Where a servo's flat lead leaves the case, this part closes the opening and keeps tugs on the lead away from the solder joints. The lead has three wires side by side, each 1.25 mm across; the opening is 5.8 mm wide and 2.9 high, through a wall 1.45 mm thick, and is split across its height, so that its two halves close on the part. Measured from the opening's centre and the wall's outer face, the room inside is 7.2 mm wide, reaches 2.3 mm down and ends 2.9 mm in; outside there is dust, oil and grease, and 50,000 are needed a year.

The two halves of the case can do the clamping, so the part needs no fastener. Its neck is 5.8 mm wide but 3.3 high, and closing the case squeezes it by 12 %. The slot, 3.55 x 1.05 mm, is smaller than the lead and grips it, with a squeeze of 16 % across its thickness.

A collar inside, 6.8 x 3.9 mm and 0.7 thick, bears on the wall when the lead is pulled. The neck is 1.5 mm long, which leaves 0.05 mm over the wall. Outside, a tail of the same width and height tapers over 2.2 mm and eases the lead's bend at the wall.

The rubber is NBR, for the oil and grease. It is compression moulded, parted through the plane of the lead, with a loose blade to form the slot.

The part in build123d (millimetres):

```python
"""Grommet. Grips the lead, and is squeezed at its neck between sleeve and bottom cover. The lead runs along x"""

from build123d import *

PLAY = 0.05
BASE_WALL = 1.45
NECK_SIZE, COLLAR, COLLAR_T, TAIL_LENGTH = (5.8, 2.9), 0.5, 0.7, 2.2
NECK_SQUEEZE, LEAD_SLOT = 0.4, (3.55, 1.05)  # the case squeezes the neck by 12 %, and the slot the lead by 16 %

width, height = NECK_SIZE
with BuildPart() as grommet:
    with BuildSketch(Plane.YZ):
        Rectangle(width, height + NECK_SQUEEZE)
    extrude(amount=BASE_WALL + PLAY)
    with BuildSketch(Plane.YZ.offset(BASE_WALL + PLAY)):
        RectangleRounded(width + 2 * COLLAR, height + 2 * COLLAR, COLLAR)
    extrude(amount=COLLAR_T)
    with BuildSketch(Plane.YZ):
        RectangleRounded(width + 2 * COLLAR, height + 2 * COLLAR, 2 * COLLAR)
    extrude(amount=-TAIL_LENGTH, taper=8)
    with BuildSketch(Plane.YZ):
        SlotOverall(*LEAD_SLOT)
    extrude(amount=TAIL_LENGTH + 1, both=True, mode=Mode.SUBTRACT)

result = grommet.part
```
